This part carries one beam of a loader's floor track on its levelling screws, and ties it to the concrete. It joins the beam's upright side at y = 0, with its underside 35 mm above the floor; x runs along the beam.

Two M16 levelling screws press on the floor at (-23, 102) and (65, 102) and must turn in it. Two M12 anchors come up at (-76, 118) and (12, 118). Three upright ribs, 7.9 mm thick, stand on top at x = -95, 0 and 95, from the beam out to y = 76; they are designed already.

The worst load is 7.4 kN down through the levelling screws; feet of the rear beam see about 1.7 kN upward at the anchors instead. The floor may be 8 mm out of level. We build 600 a year.

A flat plate of 7.94 mm mild steel, laser-cut, does this job with the ribs' help. The plate is on its own only from the ribs' ends at y = 76 to the screws at y = 102. There each screw's 3.7 kN x 26 mm = 96 N m bends only the strip that it reaches, which widens at 45° from the screw to 16 + 2 x 26 = 68 mm: 96,000 / (68 x 7.94² / 6) = 134 MPa, a little under three fifths of the yield of S235.

The width of 212 mm takes in the outer ribs with 7 mm to spare for their welds. The plate reaches out to 138 mm, which leaves 12 mm of steel beyond the anchor holes.

The levelling holes are tapped M16 straight into the plate, so the screws can be turned from above. The anchor holes are 16 mm. At 13.5 mm they would leave an M12 stud only 0.75 mm each way: too little for a drilled floor, and too tight for the 14 mm bit that a bonded M12 anchor usually takes. At 16 mm the stud has 2 mm each way, and the floor can be drilled through the foot. A washer 24 mm across goes under each anchor nut. The outer corners are rounded to 6 mm.

The part in OpenSCAD (millimetres):

```openscad
// Track foot. It is welded to a beam's side, at y = 0.

$fn = 96;
eps = 0.01;

T8 = 7.94;
ANCHOR_HOLE = 16;  // lets the 14 mm bit for an M12 anchor through; a washer goes under the nut

function row(count, pitch, middle = 0) =
    [for (i = [0 : count - 1]) middle + (i - (count - 1) / 2) * pitch];

FOOT_W = 212;
FOOT_REACH = 138;
CORNER_R = 6;
JACK_HOLE = 16;
JACKS = [for (x = row(2, 88, 21)) [x, 102]];
ANCHORS = [for (x = row(2, 88, -32)) [x, 118]];

module outline() {
    hull() {
        translate([-FOOT_W / 2, 0])
            square([FOOT_W, FOOT_REACH - CORNER_R]);
        for (side = [-1, 1])
            translate([side * (FOOT_W / 2 - CORNER_R), FOOT_REACH - CORNER_R])
                circle(r = CORNER_R);
    }
}

module holes(points, d, height) {
    for (p = points)
        translate([p[0], p[1], -eps])
            cylinder(d = d, h = height + 2 * eps);
}

difference() {
    linear_extrude(height = T8) outline();
    holes(JACKS, JACK_HOLE, T8);
    holes(ANCHORS, ANCHOR_HOLE, T8);
}
```
